- Lets a small tail wing be unbolted from the aircraft; one lug near each end of the wing.
- Datum: the wing's nose, at the level of its flat belly; positions run aft.
- Wing: extruded aluminium, 170 mm chord, 2 mm belly wall. An upright web inside runs from 101 to 109 mm.
- Mating stay: a 6.35 mm upright plate on the lug's outboard face, with two M5 bolts at 87 and 117 mm, 18 mm below the belly. Its upper edge runs 4 mm below the belly, along the whole lug. The lock nuts are 8 mm across flats and sit on the lug's inboard face.
- Load: about 100 N up or down on each lug.
- Painted with the wing; outdoors.
- Ten a year.

The extrusion's belly is only 2 mm thick, too thin to hold a thread, so the bolts go through a tab that is welded on. A flat rectangle does it: 54 × 30 mm, laser-cut from 4.76 mm 6061.

It stands upright from 75 to 129 mm behind the nose, so it crosses under the wing's inner web. The load passes into that web and doesn't have to bend the thin belly.

The two 5.5 mm holes are 12 mm from the ends and from the lower edge. Above them, 18 mm up to the belly leaves room on the inboard face for the weld and for a socket on the 8 mm nuts. On the outboard face the stay leaves only 4 mm, so the fillet there has a leg of 3 mm at most.

100 N is little for 54 mm of weld, so the bolts' spacing sets the size, not the stress. The upper edge has 0.1 mm of root gap to the wing, and the corners are rounded to 2 mm.

CAD program (CadQuery, mm):

```python
"""Wing lug."""

import cadquery as cq

SEAM = 0.1  # root gap beside welded plates
LUG_T = 4.76
M5_HOLE = 5.5
WING_X = 2315
WING_Z = 1112
WING_BOLTS = [(2402, 1094), (2432, 1094)]

bolts = [(x - WING_X, z - WING_Z) for x, z in WING_BOLTS]

result = (
    cq.Workplane("XY")
    .center((bolts[0][0] + bolts[1][0]) / 2, -15 - SEAM)
    .rect(54, 30)
    .extrude(LUG_T)
    .edges("|Z")
    .fillet(2)
    .faces(">Z")
    .workplane(origin=(0, 0, 0))
    .pushPoints(bolts)
    .hole(M5_HOLE)
)
```
